Loose leads lie close to a turning coupling at the warm rear of a servo motor, and this piece keeps them apart and covers the sensor board. From the board's rear face backward, a 20 mm hub turns up to 6.4 mm and a 14 mm coupling up to 29.4, with an encoder's fixed face at 32.2; the board is 66 mm across with a 22 mm centre hole, M3 screws at 28.75 mm radius (90, 210 and 330 degrees), upright sockets of 4.5 x 19.9 mm at x -21, y 3 and 4.5 x 9.9 mm at x 21, y -3, and a 12 mm lead hole at x 19, y 13. Five 2.4 mm leads need holding at 45 mm radius and 48 degrees, and two of 1.8 mm at 132 degrees; 3000 are required each year.

A disc, a tube and two open eyes in one piece call for a moulding. Glass-filled PBT of V0 grade insulates, stays stiff when warm and does not feed a fire.

The tube surrounds hub and coupling and ends at 31.2 mm, 1 mm short of the encoder. Its bore tapers from 22 to 21.2 mm, 0.7 degrees a side for the mould, and still clears the hub by 0.9 mm. The wall is about 1.5 mm.

The 1.8 mm disc stands 3.5 mm off the board on three feet, so the board's own screws hold it. Openings leave both sockets and the lead hole free.

Each eye has an 8 mm bore, enough for five 2.4 mm leads in a ring. The mouths are 2 and 1.5 mm wide, narrower than the leads, which are pressed in sideways and stay there. No lead has to be threaded through.

The part in CadQuery (millimetres):

```python
"""Lead guard. Covers the Hall board, shuts in hub and coupling up to the encoder's face, and holds the spare lead in two eyes."""

from math import radians, tan
import cadquery as cq

BOARD_D = 66
BOARD_BORE = 22
BOARD_SCREW_R = 28.75
BOARD_HOLE = 3.2
FEEDBACK_SOCKET, TACHO_SOCKET = (-21, 3, 9), (21, -3, 4)  # x, y, ways
BOARD_LEAD_HOLE = (19, 13, 12)  # x, y, diameter; the tachogenerator's plug passes it
GUARD_LIFT = 3.5
GUARD_T = 1.8
GUARD_FOOT_D = 7
GUARD_DRAFT = 0.7
GUARD_TUBE_D, GUARD_TUBE_Z, GUARD_L = 25, 0.5, 31.2
EYE_R, EYE_D, EYE_BORE = 45, 13, 8
EYE_ANGLES, EYE_MOUTHS = (48, 132), (2, 1.5)  # for the power leads, for the thermistor's


def lean(depth, angle):
    return depth * tan(radians(angle))


def level(z):
    return cq.Workplane("XY").workplane(offset=z)


def turned(profile):
    """Solid of revolution about Z from (diameter, z) pairs."""
    points = [(0, profile[0][1]), *[(d / 2, z) for d, z in profile], (0, profile[-1][1])]
    return cq.Workplane("XZ").polyline(points).close().revolve(360, (0, 0, 0), (0, 1, 0))


guard = level(GUARD_LIFT).circle(BOARD_D / 2).extrude(GUARD_T)

for angle, mouth in zip(EYE_ANGLES, EYE_MOUTHS):
    eye = (
        level(GUARD_LIFT)
        .moveTo(EYE_R / 2, 0).rect(EYE_R, EYE_BORE + 1).extrude(GUARD_T)
        .moveTo(EYE_R, 0).circle(EYE_D / 2).extrude(GUARD_T)
        .moveTo(EYE_R, 0).circle(EYE_BORE / 2).cutBlind(GUARD_T)
        .moveTo(EYE_R + EYE_D / 2, 0).rect(EYE_D, mouth).cutBlind(GUARD_T)
    )
    guard = guard.union(eye.rotate((0, 0, 0), (0, 0, 1), angle))

for x, y, ways in (FEEDBACK_SOCKET, TACHO_SOCKET):
    socket = level(GUARD_LIFT).moveTo(x, y).rect(7, 2 * ways + 4.5).extrude(GUARD_T).edges("|Z").fillet(1)
    guard = guard.cut(socket)

lead_hole = level(GUARD_LIFT).moveTo(*BOARD_LEAD_HOLE[:2]).circle(BOARD_LEAD_HOLE[2] / 2).extrude(GUARD_T)
guard = guard.cut(lead_hole)

screws = cq.Workplane("XY").polarArray(BOARD_SCREW_R, 90, 360, 3)
feet = screws.circle(GUARD_FOOT_D / 2).extrude(GUARD_LIFT, taper=-2)
screw_holes = screws.circle(BOARD_HOLE / 2).extrude(GUARD_LIFT + GUARD_T)
guard = guard.union(feet).cut(screw_holes)

tube = turned([
    (GUARD_TUBE_D, GUARD_TUBE_Z),
    (GUARD_TUBE_D + 2 * lean(GUARD_LIFT - GUARD_TUBE_Z, 2), GUARD_LIFT),
    (GUARD_TUBE_D, GUARD_LIFT),
    (GUARD_TUBE_D - 2 * lean(GUARD_L - GUARD_LIFT, GUARD_DRAFT), GUARD_L),
])
bore = turned([(BOARD_BORE, 0), (BOARD_BORE - 2 * lean(GUARD_L, GUARD_DRAFT), GUARD_L)])
guard = guard.union(tube).cut(bore)

result = guard
```
